In a robot's elbow drive, a linear actuator pushes and pulls a pair of rockers with up to 3000 N, and this pin joins them. The actuator's eye has an 8 mm bore and is 9.8 mm wide, centred between the rockers, which lie 5 to 10 mm either side of the middle and have lined bronze bushes of 8 mm bore; the arm's plates leave 25 mm either side. The joint swings slowly outdoors, must come apart for service, and is needed 220 times a year.

With 3000 N shared by two rockers, each bush takes 1500 N on 8 x 5 mm, which is 37.5 MPa. Shear in the pin is 1500 / 49.8 = 30 MPa. Bending is worse: 1500 N acting over about 5 mm gives some 150 MPa. That is easy for 42CrMo4, while a soft steel would wear sooner in the bushes.

The pin is bright bar, grooved on the lathe and ground to 7.96 mm, so that it runs free in the 8 mm bores. It is nickelled against rust.

Two 6 mm grooves take E-clips, whose inner faces stand 20.2 mm apart. That leaves 0.1 mm beside each rocker. The clips let the joint be opened with a screwdriver, which a riveted pin would not. Beyond the grooves 1.5 mm of full diameter remains at each end, with a 0.4 mm chamfer to enter the bushes. The whole pin is 24.8 mm long and stays well inside the plates.

The part in CadQuery (millimetres):

```python
"""Rod pin."""

import cadquery as cq

BLOCK_Y = 10
THRUST_PIN_D = 8
PLAY = 0.04

ROD_PIN = BLOCK_Y + 0.1
size = THRUST_PIN_D
half = ROD_PIN

d, groove = size - PLAY, {6: 5, 8: 6}[size]
ring = cq.Workplane("XY", origin=(0, 0, half)).circle(d).circle(groove / 2).extrude(0.8)

result = (
    cq.Workplane("XY")
    .circle(d / 2)
    .extrude(half + 2.3, both=True)
    .faces("|Z")
    .edges()
    .chamfer(0.4)
    .cut(ring)
    .cut(ring.mirror("XY"))
)
```
